- White upper face of a small robot, through which an ultrasonic ranger looks out like a pair of eyes.
- Datum: middle of the body's underside, front toward −y, z up, mm.
- It slides up into grooves in the head: 50 wide at the front face (y −37), 0.6 straight, then 45° outward by 1.4 a side, 2.4 thick in all. Its top is at z 66.5, and another panel meets it at z 36.5.
- Ranger: board 45 x 20, front face at y −30, centre z 53. Two cans, Ø16 and 12 long, stand 26 apart. The board needs a firm stop in front.
- A hand may push on the cans; the head backs the board.
- Indoors, with storage to 50 °C.
- Quantity: 200 a year.

The grooves and the neighbouring panel fix the outline, 30 mm high, so the work is in locating the ranger. Its board sits 4.6 mm behind the panel's back. I bridge that gap with two collars round the eye holes, 1.2 mm thick, and the board bears on their ends. The cans then stand 5 mm proud of the face.

The holes are 16.4 mm, 0.2 mm clear all round, with a 0.3 mm chamfer at the back so that both cans find their way in together.

It is white PETG, printed with the face on the bed. The visible side comes out flat, the collars grow straight up, and the dovetailed edges lean out at 45°, which prints without support. The front's top and bottom edges are chamfered 0.3 mm.

CAD program (CadQuery, mm):

```python
"""Eye panel."""

import cadquery as cq

DEPTH = 74
RIB = 1.2
FRONT = -DEPTH / 2
PANEL_W, PANEL_T = 50, 2.4
PANEL_SEAM = 36.5
PANEL_HIGH = 66.5
PANEL_LAND, DOVETAIL = 0.6, 1.4  # the panels' edges run in dovetail grooves
EYE_PITCH, EYE_Z, EYE_HOLE, EYE_PROUD = 26, 53, 16.4, 5
CAN_H = 12
RANGER_Y = FRONT - EYE_PROUD + CAN_H


def eyes():
    """The eyes' centres, on the x-z plane at the ranger's board; it extrudes toward the front."""
    return cq.Workplane("XZ", origin=(0, RANGER_Y, EYE_Z)).rarray(EYE_PITCH, 1, 2, 1)


half = PANEL_W / 2
side = [
    (half, FRONT),
    (half, FRONT + PANEL_LAND),
    (half + DOVETAIL, FRONT + PANEL_LAND + DOVETAIL),
    (half + DOVETAIL, FRONT + PANEL_T),
]

panel = (
    cq.Workplane("XY", origin=(0, 0, PANEL_SEAM))
    .polyline(side + [(-x, y) for x, y in reversed(side)])
    .close()
    .extrude(PANEL_HIGH - PANEL_SEAM)
    .faces("<Y")
    .edges("|X")
    .chamfer(0.3)
)

# collars that the ranger's board bears on
panel = panel.union(eyes().circle(EYE_HOLE / 2 + RIB).extrude(RANGER_Y - FRONT - PANEL_T))
panel = panel.cut(eyes().circle(EYE_HOLE / 2).extrude(RANGER_Y - FRONT))
panel = panel.faces(">Y").edges(cq.selectors.RadiusNthSelector(0)).chamfer(0.3)

result = panel
```
